A rover's folding tail hangs on this piece, which is fixed to the body. Datum: the hinge pin's axis; y toward the body, z up from the tail, in mm.

- Pin: 3 across, fast in the link's two ears, which stand 19.4 apart and measure 30 over all.
- Open, the link butts on this piece from z 3.8 to 5: its ears at y 2.4, its lip at y -2.4. It folds down 140° and must stop there on its flat underside, which when open lies at z 0 from y -3.8 to -6.
- Body lug: 24 wide. Its top starts at y 16.6, z -0.9 and falls 7.5° toward the body. M3 threads at x ±8, 22 from the pin.
- Body wall: y 31 at z 4.
- A spring wire's guide, foot 9 x 5, sits at y 7.5 with its underside at z 3.1.
- Load: 10 N upward, 107 behind the pin.
- Sand; three a year.

The 10 N load gives 1.07 N m at the pin. The butt faces lie 4.4 mm above it, so they press with 1.07 / 0.0044 = 243 N and the pin pulls as hard. That settles the print: solid PETG, on its side, so the layers run along the pull.

A tongue 19 mm wide fits between the ears with 0.2 mm each side. An 8 mm window leaves two knuckles, 11 mm together, which bear on the pin with 243 / (3 x 11) = 7.4 MPa. The 3.1 mm bore is drilled, so the pin turns freely.

Below the pin a tooth meets the link's underside at 140°.

Over the lug the plate is a pad 7 mm thick. The load pries about its front edge: 10 x 137 / 8.8 = 156 N, shared by two screws. A keel on the tail's side of the lug stiffens the plate. A pocket takes the guide's foot.

The part in build123d (millimetres):

```python
"""Tail root."""

import math
from build123d import *

M3_CLEAR = 3.4
GAP = 0.2  # on each side, between printed faces that fit or pass each other
TAIL_W = 30
LINK_T = 5
BUTT = 2.4  # from a pin to the seam in the upper face
KNUCKLE_R, HAUNCH = 3.6, 5.5  # the pins lie in the links' underside, for a long lever to the butt faces
ROOT_FOLD = 140
TOOTH_R = 4.8
TOOTH_ANGLE = 35
TONGUE_W = 19
HINGE_WINDOW_W = 8
PIN_FREE = 3.1
ROOT_W, ROOT_CREASE, ROOT_STEP, ROOT_KINK, ROOT_PAD_L, ROOT_PAD_T = 32, 17.5, 1, 7.5, 13.4, 7
ROOT_SCREW_BACK, ROOT_SCREWS, ROOT_RAMP = 5.5, 16, 2
KEEL_T = 4
GUIDE_W = 9
GUIDE_L = 5
GUIDE_AT = 7.5
GUIDE_SINK, ROOT_GUIDE_DROP = 1.5, 0.4
SOCKET = KNUCKLE_R + GAP
ROOT_PAD = Location((0, ROOT_CREASE, LINK_T + ROOT_STEP), (-ROOT_KINK, 0, 0))
ROOT_HOLES = [ROOT_PAD * Pos(x * ROOT_SCREWS / 2, ROOT_SCREW_BACK, 0) for x in (-1, 1)]
DOWN = (Align.CENTER, Align.CENTER, Align.MAX)


def bore(places, diameter, depth, lead_in=0):
    """Holes down each place's z, with a chamfered mouth."""
    with Locations(*places):
        Cylinder(diameter / 2, depth, align=DOWN, mode=Mode.SUBTRACT)
        if lead_in:
            Cone(diameter / 2, diameter / 2 + lead_in, lead_in, align=DOWN, mode=Mode.SUBTRACT)


def block(x, y, z, mode=Mode.ADD):
    """A box between two values on each axis."""
    with Locations((sum(x) / 2, sum(y) / 2, sum(z) / 2)):
        Box(abs(x[1] - x[0]), abs(y[1] - y[0]), abs(z[1] - z[0]), mode=mode)


def knuckle(y, way, fold):
    """A link's end. Its top butts on the next link's lip when open; a tooth below meets that link's underside at the angle of fold."""
    below = lambda r, angle: (r * math.cos(math.radians(angle)), -r * math.sin(math.radians(angle)))
    if fold:
        under = [below(TOOTH_R, fold + TOOTH_ANGLE), below(TOOTH_R, fold)]
    else:
        under = [below(KNUCKLE_R, 180 - math.degrees(math.acos(KNUCKLE_R / HAUNCH)))]
    outline = [(-HAUNCH, 0), *under, (0, 0), (BUTT, 0), (BUTT, LINK_T), (-SOCKET, LINK_T), (-SOCKET, 0)]
    with BuildSketch(Plane.YZ) as end:
        with Locations((y, 0)):
            Circle(KNUCKLE_R)
        Polygon(*[(y + way * u, z) for u, z in outline][::way], align=None)
    return end.sketch


def add_lip(y, way):
    """Reaches over the next link's knuckles, to butt on them."""
    block((-TAIL_W / 2, TAIL_W / 2), (y - way * SOCKET, y - way * BUTT), (SOCKET, LINK_T))


def add_knuckles(y, way, inner, outer, pin_bore, fold):
    for s in (-1, 1):
        extrude(Pos(s * inner / 2, 0, 0) * knuckle(y, way, fold), (outer - inner) / 2, dir=(s, 0, 0))
    bore([Location((outer / 2, y, 0), (0, 90, 0))], pin_bore, outer)


def add_tongue(y, fold):
    add_lip(y, -1)
    add_knuckles(y, -1, HINGE_WINDOW_W, TONGUE_W, PIN_FREE, fold)


def guide_pocket(y, depth=GUIDE_SINK):
    with Locations((0, y, LINK_T)):
        Box(GUIDE_W + 2 * GAP, GUIDE_L + 2 * GAP, depth, align=DOWN, mode=Mode.SUBTRACT)


on = lambda y, z: tuple((ROOT_PAD * Pos(0, y, z)).position)[1:]
pad = [on(0, -ROOT_PAD_T), on(ROOT_PAD_L + ROOT_PAD_T * math.tan(math.radians(ROOT_KINK)), -ROOT_PAD_T), on(ROOT_PAD_L, 0), on(0, 0)]
tooth = tuple(Vector(-TOOTH_R, 0).rotate(Axis.Z, ROOT_FOLD))[:2]
with BuildPart() as root:
    with BuildSketch(Plane.YZ):
        Polygon((SOCKET, 0), *pad, (ROOT_CREASE - ROOT_RAMP, LINK_T), (SOCKET, LINK_T), align=None)
    extrude(amount=ROOT_W, both=True)
    with BuildSketch():
        Polygon((-TAIL_W / 2, SOCKET), (TAIL_W / 2, SOCKET), (ROOT_W / 2, ROOT_CREASE), (ROOT_W / 2, 2 * ROOT_CREASE),
                (-ROOT_W / 2, 2 * ROOT_CREASE), (-ROOT_W / 2, ROOT_CREASE), align=None)
    extrude(amount=2 * LINK_T, both=True, mode=Mode.INTERSECT)
    with BuildSketch(Plane.YZ):  # keel, which stiffens the plate and stops on the lug's end
        Polygon(tooth, on(-GAP, -ROOT_PAD_T - KEEL_T), on(-GAP, -ROOT_PAD_T / 2), (SOCKET, GAP), align=None)
    extrude(amount=TONGUE_W / 2, both=True)
    add_tongue(0, ROOT_FOLD)
    guide_pocket(GUIDE_AT, GUIDE_SINK + ROOT_GUIDE_DROP)
    bore(ROOT_HOLES, M3_CLEAR, ROOT_PAD_T)

result = root.part
```
